- Guides the top of a sliding battery pack in a palm-sized drone and keeps loose motor leads out of the pack's path.
- Datum: middle of the four arm hinges, y toward the tail, z from the ground.
- Below: four posts, 3 mm across, tops at z 20.5, at (±13.1, −12) and (±13.3, 13), with 1.4 mm screws. Behind y 13 the bay's side walls, x 11.6 to 12.7 at the top, also end at z 20.5.
- Above: a circuit board, underside at z 21.6, rear edge at y 21.6. A soldered lead pokes through at (3.6, 16.6), and a connector 6.6 mm wide hangs down ahead of y −9.5.
- Pack: 22.9 mm wide, top at z 20.3, front at y −8.6 when home; it leaves toward the tail. Its latch, 8.6 mm wide, stands above it from y 21.9 back.
- The body's rear wall begins at y 30.4 beside the latch, out to x ±6.1, and at y 31.8 farther out.
- Yearly need: 200,000.

Posts and board leave exactly 1.1 mm, so the roof is an ABS plate of that thickness, clamped by the board's own screws. Forked ears with 1.7 mm slots go round the screws and need no fasteners of their own.

Two rails, 3 mm wide, overlap the pack's edges with 0.2 mm above it. Skirts 1.6 mm deep guide its sides with 0.15 mm each, where the body has no side walls. Two small lugs drop outside the bay's walls and locate the plate while the board goes on.

The middle is open from y −5 to 18.6, clear of the soldered lead. Behind y 21.7 a slot 9.4 mm wide lets the latch slide out. Fences on both sides of it rise to z 23.6 and hold the motor leads back. Ramps 0.35 mm high under the rear edges and the cross bar lead the pack's nose in. An injection mould, parted just above these ramps, forms it all without slides.

The model, in CadQuery:

```python
"""Bay roof."""

import cadquery as cq

WALL = 1.1
BOARD_CLEAR = 1.7
LATCH_BAY_Y = 31.5
BOARD_Z = 21.6
BOARD_Y = (-22.6, 21.6)
POSTS = [(13.1, -12), (13.3, 13)]
POST_D = 3
AERIAL_PAD = (3.6, 16.6)
CELL = (20, 31.5, 7.5)
PACK_WALL, SWELL = 1.05, 0.75
BAY_FLOOR = 9.9
CASE_W = 22.9
CASE_FRONT = -8.6
CASE_LOW = BAY_FLOOR + 0.05
CASE_TOP = CASE_LOW + PACK_WALL + CELL[2] + SWELL
LID_TOP = CASE_TOP + PACK_WALL
RAIL_X, ROOF_LOW = CASE_W / 2 + 0.15, LID_TOP + 0.2            # the bay's sides and roof guide the pack all the way in
ROOF_RAIL, ROOF_BAR, FENCE_TOP = 3, (-8, -5), 23.6
LATCH_W = 8.6


def both_sides(half):
    """The whole outline, anticlockwise, from its left half."""
    return [*half, *[(-x, y) for x, y in reversed(half)]]


def pairs(points):
    return [(side * x, y) for x, y in points for side in (1, -1)]


def rectangle(x0, x1, y0, y1):
    return [(x0, y0), (x1, y0), (x1, y1), (x0, y1)]


def set_in(points, by):
    """An anticlockwise polygon with every side moved inward."""
    corners = [cq.Vector(*p) for p in points]
    normals = [cq.Vector(0, 0, 1).cross((b - a).normalized()) for a, b in zip(corners, corners[1:] + corners[:1])]
    return [p + (m + n) * (by / (1 + m.dot(n))) for p, m, n in zip(corners, normals[-1:] + normals[:-1], normals)]


def prism(points, *levels):
    """A drafted prism on a polygon. Each level is a height, and how far the sides stand in there."""
    wires = [cq.Wire.makePolygon([p + cq.Vector(0, 0, z) for p in set_in(points, by)], close=True) for z, by in levels]
    return cq.Workplane(obj=cq.Solid.makeLoft(wires, True))


def make_bay_roof():
    """It lies between the posts and the flight board. Two rails guide the pack's top, and behind the board it keeps the leads out of the bay."""
    side, fence, rear = RAIL_X + WALL, LATCH_W / 2 + 0.4, LATCH_BAY_Y - WALL - 0.2
    ear, post = BOARD_CLEAR / 2 + WALL + 0.1, POSTS[1][1]
    inner, front, slot, lug = side - ROOF_RAIL, POSTS[0][1] - ear, BOARD_Y[1] + 0.1, post + POST_D / 2 + 0.15
    half = [(inner, ROOF_BAR[0]), (inner, front), (side, front), (side, post), (side + 1.15, post), (side + 1.15, lug + 2.5), (side, lug + 3.5), (side, rear + 0.7), (side - 0.8, LATCH_BAY_Y),
            (fence + 1.7, LATCH_BAY_Y), (fence + 1.7, rear), (fence, rear), (fence, slot)]
    thick = BOARD_Z - ROOF_LOW
    base = cq.Workplane("XY", origin=(0, 0, ROOF_LOW))
    window = (
        cq.Workplane("XY", origin=(0, ROOF_BAR[1], ROOF_LOW))
        .box(2 * inner, AERIAL_PAD[1] + 2 - ROOF_BAR[1], thick, centered=(True, False, False))
        .edges("|Z").fillet(1.5)
    )
    # forked ears round the screws
    ears = base.pushPoints(pairs(POSTS)).rect(2 * WALL, 2 * ear).extrude(thick)
    forks = base.pushPoints(pairs([(x + 1, y) for x, y in POSTS])).slot2D(2 + BOARD_CLEAR, BOARD_CLEAR).extrude(thick)
    roof = base.polyline(both_sides(half)).close().extrude(thick).cut(window).union(ears).cut(forks)

    # fences beside the latch, skirts beside the pack, and lugs that locate it on the bay's walls
    skirt = [(RAIL_X, CASE_FRONT), (side, CASE_FRONT), (side, post - POST_D / 2 - 0.15), (RAIL_X + 0.3, post - POST_D / 2 - 0.15), (RAIL_X, post - 3)]
    for guide in (
        prism(rectangle(fence, fence + 1.1, slot + 0.1, rear), (BOARD_Z, 0), (FENCE_TOP, 0.04)),
        prism(skirt, (ROOF_LOW - 1.6, 0.01), (ROOF_LOW, 0)),
        prism(rectangle(side + 0.1, side + 1.15, lug, lug + 2.5), (ROOF_LOW - 1.2, 0.25), (ROOF_LOW - 0.9, 0.01), (ROOF_LOW, 0)),
    ):
        roof = roof.union(guide).union(guide.mirror("YZ"))

    # ramps lead the pack's nose under the rear edge and under the cross bar
    for y, reach in ((LATCH_BAY_Y, side), (rear, fence + 1.7), (slot, fence), (ROOF_BAR[1], inner - 1.5)):
        ramp = (
            cq.Workplane("YZ")
            .polyline([(y - 1, ROOF_LOW), (y, ROOF_LOW), (y, ROOF_LOW + 0.35)]).close()
            .extrude(reach, both=True)
        )
        roof = roof.cut(ramp)
    return roof


result = make_bay_roof()
```
